Badly unbalanced rotors must not jump out of our balancing machine. Over each of its two supports we want a gate that opens for the crane and then stays open by itself.

Heights are from the tops of two 16 mm thick ears, distances from the middle between them.

- **Rear:** hinge pin 8 mm, at 143 out and 26 high, in an 8 mm tongue. The tongue's foot is 8 high and ends 158 out.
- **Front:** the gate rests on a foot at height 8. It carries an 8 mm thick hook on a 5 mm pin, 146 out and 43 high, with a 6 mm spring behind it at height 58. The hook grips a 6 mm catch that reaches up to 27.
- **Between:** rollers reach 80 out and 40 high; journals reach up to 79.
- **Middle:** a slotted hold-down pad, adjustable by 60 mm, passes on 490 N upwards, twice the weight on one support.

200 a year.

This is a frame loaded upwards in its middle and held at two pins 289 mm apart. I cut it by laser from 16 mm S355 plate, as thick as the ears; the forks are then slit on the mill and the holes and spring pocket drilled in a jig.

The legs' inner edges stand 102 mm out, 22 mm clear of the rollers, and the top bar's underside is 19 mm above the highest journal. The bar is 36 mm deep. With 490 × 289 / 4 ≈ 35 N m and two 8 mm holes in the section, it sees about 14 MPa.

The rear slit of 8.1 mm fits the tongue closely; the front one of 8.5 mm lets the hook swing. The rear corner is rounded 15 mm about the hinge pin and so turns 3 mm clear of the foot. At about 100° the rear edge lands on the foot's rear corner, and the gate leans there past upright.

A tapped M8 hole and a dowel hole 15 mm below it hold the pad upright.

The part in FreeCAD (millimetres):

```python
"""Arch."""

import math
import FreeCAD as App
import Part
from FreeCAD import Vector

EAR_T = 16
EAR_OUT = 158
EAR_TOP = 468
ARCH_LOW, ARCH_SHOULDER, ARCH_UNDER, ARCH_TOP, ARCH_FLAT, ARCH_IN = 479, 534, 566, 602, 78, 102
LUG_H = 8
REAR_FORK_W = 8.1
FRONT_FORK_W = 8.5
HINGE = (143, 494)
HOOK = (-146, 511)
HOOK_WALL = -133
HOOK_BACK, HOOK_SPRING_H, HOOK_SPRING_L = HOOK[0] + 7, 526, 20
HOLD_STUD = 591
HOLD_DOWEL = 576
X = Vector(1, 0, 0)
Y = Vector(0, 1, 0)


def outline(corners, x):
    """Face at x through corners (y, z) or (y, z, radius)."""
    points = [Vector(x, c[0], c[1]) for c in corners]
    bends = []
    for i, corner in enumerate(corners):
        p = points[i]
        if len(corner) == 2:
            bends.append((p, None, p))
            continue
        radius = corner[2]
        back = (points[i - 1] - p).normalize()
        ahead = (points[(i + 1) % len(points)] - p).normalize()
        inward = (back + ahead).normalize()
        angle = back.getAngle(ahead) / 2
        reach = radius / math.tan(angle)
        bends.append((p + back * reach, p + inward * (radius / math.sin(angle) - radius), p + ahead * reach))

    edges = []
    for (start, middle, end), following in zip(bends, bends[1:] + bends[:1]):
        if middle is not None:
            edges.append(Part.Arc(start, middle, end).toShape())
        edges.append(Part.LineSegment(end, following[0]).toShape())
    return Part.Face(Part.Wire(edges))


def prism(corners, start, end):
    """Extrudes corners (y, z) along x."""
    return outline(corners, start).extrude(Vector(end - start, 0, 0))


def holes(places, along, d, depth):
    return [Part.makeCylinder(d / 2, depth, Vector(*p), along) for p in places]


REAR_FORK = [(EAR_OUT, HINGE[1] + 24), (ARCH_IN, HINGE[1] + 24)]  # floors of the arch's slits
FRONT_FORK = [(-ARCH_IN, HOOK[1] - 14), (HOOK_WALL, HOOK[1] - 14), (HOOK_WALL, ARCH_UNDER)]


def make_arch():
    """Safety frame, forked for the hinge lug at the rear and for the hook at the front; x = 0 is its middle, and the ears' tops lie at z = 468."""
    half = EAR_T / 2
    arch = prism([(ARCH_IN, ARCH_LOW), (EAR_OUT, ARCH_LOW, EAR_OUT - HINGE[0]), (EAR_OUT, ARCH_SHOULDER, 6), (ARCH_FLAT, ARCH_TOP, 6), (-ARCH_FLAT, ARCH_TOP, 6),
                  (-EAR_OUT, ARCH_SHOULDER, 6), (-EAR_OUT, EAR_TOP + LUG_H), (-ARCH_IN, EAR_TOP + LUG_H), (-ARCH_IN, ARCH_SHOULDER - 5, 8),
                  (20 - ARCH_FLAT, ARCH_UNDER, 8), (ARCH_FLAT - 20, ARCH_UNDER, 8), (ARCH_IN, ARCH_SHOULDER - 5, 8)], -half, half)
    cuts = [
        prism([*REAR_FORK, (ARCH_IN, EAR_TOP), (EAR_OUT, EAR_TOP)], -REAR_FORK_W / 2, REAR_FORK_W / 2),
        prism([*FRONT_FORK, (-EAR_OUT, ARCH_UNDER), (-EAR_OUT, EAR_TOP), (-ARCH_IN, EAR_TOP)], -FRONT_FORK_W / 2, FRONT_FORK_W / 2),
        *holes([(-half, *HINGE), (-half, 0, HOLD_STUD)], X, 8, EAR_T),
        *holes([(-half, 0, HOLD_DOWEL)], X, 8, EAR_T),
        *holes([(-half, *HOOK)], X, 5, EAR_T),
        *holes([(0, HOOK_BACK, HOOK_SPRING_H)], Y, 7, HOOK_SPRING_L),
    ]
    for tool in cuts:
        arch = arch.cut(tool)
    return arch.removeSplitter()


result = make_arch()
Part.show(result)
```
